This belt ties a patient's trunk to the back plate of a walking exoskeleton, and one size must close on waists from 950 to 1,100 mm. With the centre of its fixing as datum, four M4 screws through 7 mm eyelets stand at 40 mm to each side and 85 mm up and down. Two other screw heads, 11.4 mm across and 3.3 mm high, stick out of the plate at 45 mm to each side and 62 mm down. A back pad begins 122 mm up, and the plate ends 129 mm down. The free end carries hook tape, 100 mm long and 194 mm high. Both hip drives together can push the trunk against the belt with 1.1 kN. It must come off for replacement. Build quantity is 80 a year.

One long band, lapped over itself in front, covers every waist without a buckle to set. It is padded fabric 5 mm thick with a loop face, so the hook tape grips wherever it lands.

The band is about 1,290 mm long. On a 920 mm waist it laps some 340 mm; let out until the 100 mm of tape just holds in full, it closes on about 1,160 mm. Half the load, 0.55 kN, then shears 100 × 194 mm of tape with 0.03 MPa, which is still to be tested after wear.

At 234 mm high it fits under the back pad and spreads the force over the waist. Four 7 mm holes take the eyelets. Two 12 mm holes drop over the plate's screw heads, which end inside the fabric's thickness. The outer end has 30 mm corners, so it doesn't catch and peel.

The model, in CadQuery:

```python
"""Torso wrap.

Y is up and Z points to the wearer. The centre of the fixing lies at X 55, Y 0, on the face against the plate.
WRAP_Y and the heights in HARNESS_SCREWS are measured from the hip axis.
"""

import math
import cadquery as cq

TAPE_T = 1.2
HARNESS_SCREWS = [(x, 106) for x in (-45, 45)]
WRAP_Y = 168
WRAP_H = 234
WRAP_T = 5
WRAP_R = 100
WRAP_BACK = 110
WRAP_SIDE = 36
WRAP_SCREWS = [(x, y) for x in (-40, 40) for y in (-85, 85)]
EYELET_D = 7

WRAP_LAP = WRAP_T + TAPE_T
TIP_L, TIP_ANGLE = 16, math.radians(20)

# Heights of the fold centres
LOW = WRAP_R + WRAP_T
HIGH = LOW + WRAP_SIDE
LAP_HIGH = HIGH + WRAP_LAP
LAP_LOW = LAP_HIGH - WRAP_SIDE


def wrap_line(r):
    """Corners (x, z) from the inner end to the outer end, with flats and folds in turn; r is the radius of the outer folds."""
    lap = r - WRAP_LAP
    c, s = math.cos(TIP_ANGLE), math.sin(TIP_ANGLE)
    x, z = WRAP_BACK + lap * c, LAP_LOW - lap * s
    return [
        (x - TIP_L * s, z - TIP_L * c),
        (x, z),
        (WRAP_BACK + lap, LAP_LOW),
        (WRAP_BACK + lap, LAP_HIGH),
        (WRAP_BACK, LAP_HIGH + lap),
        (0, HIGH + r),
        (-r, HIGH),
        (-r, LOW),
        (0, LOW - r),
        (WRAP_BACK, LOW - r),
        (WRAP_BACK + r, LOW),
        (WRAP_BACK + r, LAP_HIGH),
        (WRAP_BACK, LAP_HIGH + r),
        (0, LAP_HIGH + r),
    ]


def draw(profile, points):
    """Draws on from the first point, a line and a tangent arc in turn."""
    for k, point in enumerate(points[1:]):
        if k % 2 == 0:
            profile = profile.lineTo(*point)
        else:
            profile = profile.tangentArcPoint(point, relative=False)
    return profile


def make_torso_wrap():
    outside = wrap_line(WRAP_R + WRAP_T)
    inside = wrap_line(WRAP_R)[::-1]
    profile = draw(cq.Workplane("XZ").moveTo(*outside[0]), outside)
    profile = draw(profile.lineTo(*inside[0]), inside)
    wrap = profile.close().extrude(WRAP_H / 2, both=True)

    # Rounded corners at the two ends
    def across(e):
        return e.geomType() == "LINE" and abs(e.Length() - WRAP_T) < 1e-4

    wrap = wrap.edges().filter(lambda e: across(e) and e.Center().x > WRAP_BACK).fillet(14)
    wrap = wrap.edges().filter(lambda e: across(e) and e.Center().x < WRAP_BACK).fillet(30)

    eyelets = (
        cq.Workplane("XY")
        .pushPoints([(WRAP_BACK / 2 + x, y) for x, y in WRAP_SCREWS])
        .circle(EYELET_D / 2)
        .extrude(WRAP_T)
    )
    harness_holes = (
        cq.Workplane("XY")
        .pushPoints([(WRAP_BACK / 2 + x, y - WRAP_Y) for x, y in HARNESS_SCREWS])
        .circle(12 / 2)
        .extrude(WRAP_T)
    )
    return wrap.cut(eyelets).cut(harness_holes)


result = make_torso_wrap()
```
